This plate closes a servo's 40.1 x 20.1 mm body under the gears. From its underside and the case centre, a motor hangs at x = 9.55 (pilot 5.0 x 0.8 mm, M1.6 screws at y = ±5.2, a 3.54 mm pinion up to z = 3.6) and a sensor at x = -10 (pilot 4.2 x 0.8, screws at y = ±6.8, a 2.8 mm shaft passing up). Above, it carries a 6 mm bearing bore at x = -10 from z = 3.8 to 6.8 under 272 N sideways, a 5.5 x 1.6 mm bush at x = 1 under 152 N, and a 2 mm pin at x = 10.15, gripped below z = 7.9 inside a turning cup of 7.0 mm bore that starts at z = 3.4; a 14.76 mm wheel round x = 1 meshes with the pinion at z = 2.1 to 3.1. The wheel is lowered 0.4 mm nearer the sensor, then slid into mesh. The plate stands on a sleeve with 1.2 mm walls and carries a gear cover with 1.0 mm walls at z = 3.0; the cover's long walls run down past the plate's sides over 37.5 mm. Four 2 mm case screws at x = ±17.7, y = ±7.7 and two M1.6 screws at x = -3.5, y = ±8.1 pass through. Bearing, bush and pin must keep their centres to 0.04 mm; yearly need, 20,000.

The hard point is the pin at x = 10.15, which stands almost over the motor's pinion. I put it on a hollow tower: the pinion turns in a room 4.0 mm high, open toward the wheel, and the pin is gripped for 2.1 mm above it. The tower tapers by 3 degrees and fits inside the turning cup.

The shape suits PA6-GF30 in a two-plate mould, as the rooms open up or down. Moulding alone won't hold 0.04 mm, so the bearing post and the seats of bush and pin get stock and are cut in one set-up.

The post is 6.01 mm across with a 3.1 mm hole for the sensor's shaft. At its foot, 272 N x 1.5 mm gives about 21 MPa. Ribs 2 mm wide brace it to the rim, since the floor is only 1.6 mm thick.

The part in build123d (millimetres):

```python
"""Gear deck, with its seats cut to size. For the moulding, set stock to SEAT_STOCK: it is left on the bearing's post and in the seats of bush and pin."""

import math
from collections import namedtuple
from build123d import *

LENGTH, WIDTH, CORNER_R = 40.1, 20.1, 1.3
DECK_H = 3.0
DRAFT = 1.0
WALL, INSIDE_R = 1.2, 0.4
RIM = 1.0  # wall beside a locating lip
LIP_T, LIP_H, LIP_PLAY = 0.8, 1.0, 0.05
SKIRT_L, SKIRT_PLAY = LENGTH - 2 * CORNER_R, 0.1  # the gear cover's long walls run down to the sleeve; the deck shows at the ends
CASE_SCREW_X, CASE_SCREW_Y = 17.7, 7.7
CASE_SCREWS = [(sx * CASE_SCREW_X, sy * CASE_SCREW_Y) for sx in (-1, 1) for sy in (-1, 1)]
CASE_HOLE_D = 2.3
TOP_SCREW_X, TOP_SCREW_Y = -3.5, 8.1
TOP_SCREWS = [(TOP_SCREW_X, sy * TOP_SCREW_Y) for sy in (-1, 1)]
SMALL_HOLE_D = 1.8
Gear = namedtuple("Gear", "module teeth shift backlash trim", defaults=[0.0])  # trim shortens the tips, in modules
MOTOR_PINION, FIRST_WHEEL = Gear(0.3, 9, 0.4, 0.0), Gear(0.3, 48, -0.4, 0.07)
SMALL_PINION, SECOND_WHEEL = Gear(0.3, 11, 0.5, 0.0, 0.1), Gear(0.3, 50, -0.5, 0.05)
THIRD_PINION, OUTPUT_WHEEL = Gear(0.4, 13, 0.35, 0.0), Gear(0.4, 42, -0.35, 0.025)


def tip_d(gear):
    return round(gear.module * (gear.teeth + 2 + 2 * gear.shift - 2 * gear.trim), 2)


def centres(pinion, wheel):
    return pinion.module * (pinion.teeth + wheel.teeth) / 2


OUTPUT_X = -10.0
MIDDLE_X = OUTPUT_X + centres(THIRD_PINION, OUTPUT_WHEEL)
FAR_X = MIDDLE_X + centres(SMALL_PINION, SECOND_WHEEL)
MOTOR_X = MIDDLE_X + centres(MOTOR_PINION, FIRST_WHEEL)
TIP_ROOM = 0.25  # between tooth tips and the case
PIN_D = 2.0
PIN_TIGHT = 0.02
FAR_PIN_GRIP = 2.1
BUSH_D = 5.5
BUSH_FLANGE_T = 0.3
BUSH_TIGHT = 0.04
BUSH_SEAT_MOUTH = 0.15
STUB_TIGHT = 0.02
HARD_FLANK_PLAY = 0.01  # the hardened third wheel is tight on the stub's tips only; the two soft wheels also on its flanks
Hub = namedtuple("Hub", "bore stub_d stub_l face flank_tight", defaults=[STUB_TIGHT])  # a pinion's bore, the stub that takes its wheel, and its full teeth
SMALL_HUB, SECOND_HUB, THIRD_HUB = Hub(2.03, 3.6, 1.2, 1.9), Hub(2.02, 4.2, 1.2, 2.8), Hub(2.02, 5.4, 2.5, 4.4, -HARD_FLANK_PLAY)
SEAT_STOCK = 0.1  # the seats in cover and deck are moulded with stock and cut in one set-up each
FLOOR_T = 1.6
FIRST_Z = FLOOR_T + BUSH_FLANGE_T
THIRD_Z = FIRST_Z + SMALL_HUB.stub_l + SMALL_HUB.face
TRAIN_TOP = THIRD_Z + THIRD_HUB.face + THIRD_HUB.stub_l
SECOND_Z = TRAIN_TOP - SECOND_HUB.face - SECOND_HUB.stub_l
OUTPUT_Z = 3.8
FAR_PIN_Z = SECOND_Z - FAR_PIN_GRIP
Bearing = namedtuple("Bearing", "bore d width")
LOWER_BEARING = Bearing(6, 12, 3)
DECK_SEAT_D = LOWER_BEARING.bore + 0.01
TOWER_R, TOWER_DRAFT, TOWER_ROOM_H, TOWER_H, TOWER_POST_R = 3.4, 3.0, 4.0, 5.4, 2.0
PINION_ROOM_R, WINDOW_X = 2.2, MOTOR_X - 1.0
DECK_BOSS_R, DECK_BOSS_HOLE_D = 3.7, 3.1
BRACE_W, BRACE_H, PLINTH_R, SLIDE_IN = 2.0, 3.4, 4.2, 0.4
PAD_R, POT_BOSS_R, POT_BOSS_H, POT_PILOT_D = 2.0, 1.7, 3.5, 1.3
SIDE_LIPS = [(-15.0, -6.2), (-0.8, 15.0)]  # from x, to x
END_LIP_W = 10.0
SPIGOT_X, SPIGOT_Y, SPIGOT_L, SPIGOT_PLAY = -13.6, 4.0, 2.4, 0.2
MOTOR_NOSE_D = 5.0
MOTOR_NOSE_H = 0.8
MOTOR_SCREW_Y = 5.2
POT_EAR_Y = 6.8
POT_NOSE_D = 4.2
MOTOR_NOSE_SEAT_D, POT_NOSE_SEAT_D, NOSE_SEAT_H = MOTOR_NOSE_D + 0.04, POT_NOSE_D + 0.1, MOTOR_NOSE_H + 0.1
UP = (Align.CENTER, Align.CENTER, Align.MIN)


def level(z):
    return Plane.XY.offset(z)


def slope(degrees):
    return math.tan(math.radians(degrees))


def pegs(places, radius, z0, z1, draft=0.0, mode=Mode.ADD):
    """Round bosses or holes from z0 to z1; with draft they narrow toward z1."""
    far, height = radius - abs(z1 - z0) * slope(draft), abs(z1 - z0)
    with Locations(*[(x, y, min(z0, z1)) for x, y in places]):
        if draft:
            Cone(*((radius, far) if z1 > z0 else (far, radius)), height, align=UP, mode=mode)
        else:
            Cylinder(radius, height, align=UP, mode=mode)


def case_outline(z, inset=0.0, radius=CORNER_R):
    with BuildSketch(level(z)) as outline:
        RectangleRounded(LENGTH - 2 * inset, WIDTH - 2 * inset, radius)
    return outline.sketch


def bush_seats(places, mouth_z, floor_z, stock, mode):
    """Countersunk seats for the pins' bushes; stock is left on their walls."""
    radius = (BUSH_D - BUSH_TIGHT) / 2
    pegs(places, radius - stock, mouth_z, floor_z, mode=mode)
    pegs(places, radius + BUSH_SEAT_MOUTH, mouth_z, mouth_z + math.copysign(BUSH_SEAT_MOUTH + stock, floor_z - mouth_z), 45, mode=mode)


def deck_underside():
    """The pockets that open downward: pilots of motor and potentiometer, and the motor pinion's room in the tower."""
    with BuildPart() as pockets:
        pegs([(MOTOR_X, 0)], MOTOR_NOSE_SEAT_D / 2, 0, NOSE_SEAT_H)
        pegs([(MOTOR_X, 0)], PINION_ROOM_R, 0, TOWER_ROOM_H, TOWER_DRAFT)
        pegs([(OUTPUT_X, 0)], POT_NOSE_SEAT_D / 2, 0, NOSE_SEAT_H)
    return pockets.part


stock = 0.0

lip_out = RIM + LIP_PLAY
pot_screws = [(OUTPUT_X, sy * POT_EAR_Y) for sy in (-1, 1)]
pockets = deck_underside()
with BuildPart() as tower:
    pegs([(FAR_X, 0)], TOWER_R, 0, TOWER_H, TOWER_DRAFT)
    split(bisect_by=Plane((WINDOW_X, 0, 0), z_dir=(1, 0, -slope(DRAFT))), keep=Keep.TOP)
    pegs([(FAR_X, 0)], TOWER_POST_R, TOWER_ROOM_H, SECOND_Z, DRAFT)
with BuildPart() as well:
    with BuildSketch(level(FLOOR_T)) as plan:
        Rectangle(LENGTH - 2 * (lip_out + LIP_T), WIDTH - 2 * (lip_out + LIP_T))
        with Locations(*CASE_SCREWS, *TOP_SCREWS):
            Circle(PAD_R, mode=Mode.SUBTRACT)
        with Locations((MIDDLE_X, 0)):
            Circle(tip_d(FIRST_WHEEL) / 2 + TIP_ROOM)
        fillet(plan.vertices(), WALL / 2)
    extrude(amount=DECK_H)
    fillet(well.edges().group_by(Axis.Z)[0], INSIDE_R)
with BuildPart() as deck:
    extrude(case_outline(0), amount=DECK_H)
    add(well.part, mode=Mode.SUBTRACT)
    # the sides are set back for the gear cover's long walls
    with GridLocations(0, WIDTH, 1, 2):
        Box(SKIRT_L + 2 * SKIRT_PLAY, 2 * lip_out, DECK_H, align=UP, mode=Mode.SUBTRACT)
    # lips that set the gear cover
    with BuildSketch(level(DECK_H)):
        with GridLocations(LENGTH - 2 * lip_out - LIP_T, 0, 2, 1):
            Rectangle(LIP_T, END_LIP_W)
        for x0, x1 in SIDE_LIPS:
            with Locations(((x0 + x1) / 2, 0)), GridLocations(0, WIDTH - 2 * lip_out - LIP_T, 1, 2):
                Rectangle(x1 - x0, LIP_T)
    extrude(amount=LIP_H)
    chamfer([e for e in deck.edges().group_by(Axis.Z)[-1] if min(LENGTH / 2 - abs(e.center().X), WIDTH / 2 - abs(e.center().Y)) < lip_out + 0.1], 0.3)
    # spigots that enter the sleeve
    with BuildSketch():
        with GridLocations(LENGTH - 2 * (WALL + SPIGOT_PLAY) - LIP_T, 2 * SPIGOT_Y, 2, 2):
            Rectangle(LIP_T, SPIGOT_L)
        with Locations((SPIGOT_X, 0)), GridLocations(0, WIDTH - 2 * (WALL + SPIGOT_PLAY) - LIP_T, 1, 2):
            Rectangle(SPIGOT_L, LIP_T)
    extrude(amount=-LIP_H)
    chamfer([e for e in deck.edges().group_by(Axis.Z)[0] if min(LENGTH / 2 - abs(e.center().X), WIDTH / 2 - abs(e.center().Y)) < WALL + SPIGOT_PLAY + 0.1], 0.3)
    # boss for the lower bearing, braced to the rim clear of the first wheel's way in
    with BuildSketch(level(FLOOR_T)):
        with Locations((OUTPUT_X, 0)):
            Circle(PLINTH_R)
            Rectangle(BRACE_W, WIDTH - 2 * lip_out - LIP_T)
            Rectangle(OUTPUT_X + LENGTH / 2 - lip_out - LIP_T / 2, BRACE_W, align=(Align.MAX, Align.CENTER))
    extrude(amount=BRACE_H - FLOOR_T)
    pegs([(OUTPUT_X, 0)], DECK_BOSS_R, BRACE_H, OUTPUT_Z)
    pegs([(MIDDLE_X - SLIDE_IN, 0)], tip_d(FIRST_WHEEL) / 2 + TIP_ROOM, FLOOR_T, OUTPUT_Z, mode=Mode.SUBTRACT)
    post_r, boss_top = DECK_SEAT_D / 2 + stock, OUTPUT_Z + LOWER_BEARING.width
    pegs([(OUTPUT_X, 0)], DECK_SEAT_D / 2 + SEAT_STOCK, FLOOR_T, OUTPUT_Z)
    pegs([(OUTPUT_X, 0)], post_r, OUTPUT_Z, boss_top)
    chamfer(deck.edges().group_by(Axis.Z)[-1], 0.3 + stock)
    pegs([(OUTPUT_X, 0)], DECK_BOSS_HOLE_D / 2, 0, boss_top, mode=Mode.SUBTRACT)
    # tower that carries the far pin over the motor pinion
    add(tower.part)
    add(pockets, mode=Mode.SUBTRACT)
    pegs([(FAR_X, 0)], (PIN_D - PIN_TIGHT) / 2 - stock, FAR_PIN_Z, SECOND_Z, mode=Mode.SUBTRACT)
    # the bush's seat, and holes for the screws; those along the sides open toward the cover's walls
    bush_seats([(MIDDLE_X, 0)], FLOOR_T, 0, stock, Mode.SUBTRACT)
    pegs(pot_screws, POT_BOSS_R, FLOOR_T, POT_BOSS_H)
    pegs(pot_screws, POT_PILOT_D / 2, 0, POT_BOSS_H, mode=Mode.SUBTRACT)
    pegs([(MOTOR_X, sy * MOTOR_SCREW_Y) for sy in (-1, 1)], SMALL_HOLE_D / 2, 0, DECK_H, mode=Mode.SUBTRACT)
    with BuildSketch():
        for places, diameter in ((TOP_SCREWS, SMALL_HOLE_D), (CASE_SCREWS, CASE_HOLE_D)):
            with Locations(*[(x, y + math.copysign(diameter / 2, y)) for x, y in places]):
                SlotCenterToCenter(diameter, diameter, rotation=90)
    extrude(amount=DECK_H, mode=Mode.SUBTRACT)

result = deck.part
```
